The lower end of a door hinge's barrel needs a neat closure. It has to stay put for the life of the hinge, yet let a fitter push a nail through to tap the pin upward.

Take the barrel's lower end face as datum. The barrel is 18.28 mm across. Its bore is 9.525 mm, with a 0.5 mm chamfer at 45°, and since the barrel is curled from strip, a seam runs along it. The pin's end is 6.8 mm up the bore and must not be touched. At the other end of the barrel the pin shows a flat button, 18 mm across and 3.4 mm high, in brushed silver; the two ends should match. No door load arrives here. Quantity: 500,000 a year.

With no load to carry, the choice comes down to cost and grip. I head it from C10C wire, hollow it from both ends and pierce it, so nothing needs turning; then it is plated in nickel and satin chromium. The button copies the pin's, 18 by 3.4 mm, with 0.4 mm edge radii.

A smooth plug would rely on an even squeeze, which a seamed bore can't promise. The stem is therefore knurled, 9.605 mm over the knurl, and bites 0.04 mm a side as it is driven in. Over its last millimetre it tapers to 9.0 mm, to start straight. The 0.4 mm radius under the button sits in the bore's chamfer, so the button closes flat on the barrel.

The stem is 6 mm long and ends 0.8 mm short of the pin. A 5 mm hole right through takes the nail and leaves a 2.3 mm wall in the stem.

CAD program (FreeCAD, mm):

```python
"""Tip, drawn upside down: z = 0 is the barrel's lower end face, and the stem, which goes up the bore, points to -z."""

import FreeCAD as App
import Part
from FreeCAD import Vector

IN = 25.4

BORE = 3 / 8 * IN  # the barrel's, H7
CHAMFER = 0.3  # lead-ins
BUTTON_D = 18  # follows the barrel
BUTTON_H = 3.4
BUTTON_R = 0.4
STEM_D = BORE + 0.08  # over the knurl, driven into the barrel's bore
STEM_L = 6
LEAD_L = 1  # on the stem
KNOCK_OUT_D = 5

button = Part.makeCylinder(BUTTON_D / 2, BUTTON_H)
stem = Part.makeCylinder(STEM_D / 2, STEM_L - LEAD_L, Vector(0, 0, LEAD_L - STEM_L))
lead = Part.makeCone(STEM_D / 2 - CHAMFER, STEM_D / 2, LEAD_L, Vector(0, 0, -STEM_L))
knock_out = Part.makeCylinder(KNOCK_OUT_D / 2, STEM_L + BUTTON_H + 2, Vector(0, 0, -STEM_L - 1))

tip = button.multiFuse([stem, lead]).cut(knock_out).removeSplitter()

edges = [
    e for e in tip.Edges
    if isinstance(e.Curve, Part.Circle)
    and e.Curve.Radius > BORE / 2
    and e.Curve.Center.z > -LEAD_L / 2
]
result = tip.makeFillet(BUTTON_R, edges)
Part.show(result)
```
